- Seals a small flange to a cast motor housing. Each motor has three such joints: two connectors and one cover plate.
- Datum: centre of the seat.
- Flange: 22 mm square, with M2.5 screws on a 17 mm square. The connectors have a 13 mm round body passing down through the joint.
- Housing seat: flat, machined or cast. The largest opening is 18 mm square, with a round boss of 3.1 mm radius left at each screw.
- The joint closes to 0.5 mm.
- IP67 against coolant and oil, up to about 100 °C.
- One shape should serve all three places: 60,000 a year.

The joint sees coolant and oil, so the gasket is NBR sheet. A flat outline needs only a steel-rule die, and there is no moulded lip that could be fitted upside down.

The sheet is 0.6 mm thick and is squeezed to 0.5 mm, or 17%. The outside follows the 22 mm flange, and the four 2.9 mm holes let the screws locate it.

The bore is 14 mm: 0.5 mm clear of a connector's body all round, and small enough that the rubber overlaps the housing's opening. The sealing land is 2 mm along the sides. It is narrowest round the screws, where 3.1 - 1.45 leaves about 1.6 mm between the opening and the screw hole. That is the place to watch in the immersion test. Under the cover plate the bore has no task, but it lets one part serve everywhere.

CAD program (FreeCAD, mm):

```python
"""Small gasket."""

import FreeCAD as App
import Part
from FreeCAD import Vector

CLEAR = {2.5: 2.9, 3: 3.4, 4: 4.5, 6: 6.6}  # clearance holes by thread
SMALL_FLANGE = 22
SMALL_PITCH = 17
SMALL_POCKET_R = 7
GASKET_T = 0.6


def square(pitch, x=0, y=0):
    return [(x + i * pitch / 2, y + j * pitch / 2) for i, j in ((-1, -1), (1, -1), (1, 1), (-1, 1))]


def connector_square(side, pitch, hole_d, thickness, bore_r=0):
    plate = Part.makeBox(side, side, thickness, Vector(-side / 2, -side / 2, 0))
    corners = [e for e in plate.Edges if e.BoundBox.ZLength > thickness / 2]
    plate = plate.makeFillet(2.5, corners)
    holes = [Part.makeCylinder(hole_d / 2, thickness, Vector(x, y, 0)) for x, y in square(pitch)]
    if bore_r:
        holes.append(Part.makeCylinder(bore_r, thickness))
    return plate.cut(holes)


gasket = connector_square(SMALL_FLANGE, SMALL_PITCH, CLEAR[2.5], GASKET_T, SMALL_POCKET_R)

result = gasket
Part.show(result)
```
